Lift is needed above the batteries of a flooded underwater vehicle, yet the batteries must come out through the hatch. The lifting material therefore hangs from the hatch and rises with it, in equal pieces set one behind another over up to 800 mm of its length.

From the hull's axis, across and up:

- Hatch skin: inside radius 339.
- Battery straps: outer radius 205 about an axis at −50.
- Frame bars at the hatch's edges: nothing may pass wider than ±262 on the way up.
- Cables along both sides at ±262, up to 17 mm thick, between heights 50 and 106.
- Plastic combs that hold these cables, at two places along each battery: inner faces at ±248, tops at 115, with sharp edges.
- Air must escape along the top as the hull floods.
- 300 m depth, 3 MPa.
- Lift: at least 7 kg for each 100 mm of length.
- 84 pieces a year.

Foam of 250 kg/m³ bears the depth and is sold in 100 mm slabs. Each piece is therefore one slab with a routed outline and needs no thicknessing.

The top follows the skin at a radius of 338.9, close enough to bond. The underside is an arc of 209 about the battery's axis, 4 mm clear of the straps. The sides stand at ±259, so the hatch lifts straight up past the frame bars with 3 mm to spare.

Below a height of 122 the sides step in to ±244, which clears the thickest cable by 9.5 mm and the combs' inner faces by 4. The step's inner corner is rounded to 11, and this sets its height. A step at 118 would clear the combs' tops by 3 mm, but its corner would pass their sharp edges with only 0.4 mm, less than a piece bonded by hand can be sure to keep. At 122 it leaves 2.9 mm there and costs about 0.1% of the lift. These skirts reach down to 56 on each side of the battery, and use space that would otherwise hold water.

A half-round notch of 12 mm radius at the top makes a continuous air path from piece to piece. The area is about 0.099 m², so a piece holds 9.9 litres and lifts 9.9 × 0.775 = 7.7 kg.

CAD program (FreeCAD, mm):

```python
"""Hatch foam."""

import FreeCAD as App
import Part
from FreeCAD import Vector

HULL_R = 350
SKIN = 11  # as stiff as 6 of glass-epoxy
BATTERY_D = 400
BATTERY_Z = -50
STRAP_T = 3
LINER_T = 2
FOAM_T = 100
FOAM_R = HULL_R - SKIN - 0.1
FOAM_Z = 122  # the step's rounded corner clears the combs' sharp edges by 2.9
FOAM_HALF_W = 259
FOAM_SKIRT = (244, 56)
FOAM_LIMBER_R = 12
SIDES = (1, -1)

STRAP_R = BATTERY_D / 2 + LINER_T


def under_hatch(bottom):
    room = Part.makeCylinder(FOAM_R, FOAM_T)
    room = room.common(Part.makeBox(2 * FOAM_HALF_W, HULL_R, FOAM_T, Vector(-FOAM_HALF_W, bottom, 0)))
    return room.cut(Part.makeCylinder(STRAP_R + STRAP_T + 4, FOAM_T, Vector(0, BATTERY_Z, 0)))


def hatch_foam():
    foam = under_hatch(FOAM_SKIRT[1])
    for side in SIDES:  # room for the cable ways
        x = side * (FOAM_SKIRT[0] + 50)
        room = Part.makeBox(100, HULL_R, FOAM_T, Vector(x - 50, FOAM_Z - HULL_R, 0))
        upright = [e for e in room.Edges if e.BoundBox.ZLength > FOAM_T / 2]
        foam = foam.cut(room.makeFillet(11, upright))
    # air passes along the top
    return foam.cut(Part.makeCylinder(FOAM_LIMBER_R, FOAM_T, Vector(0, FOAM_R, 0)))


result = hatch_foam()
Part.show(result)
```
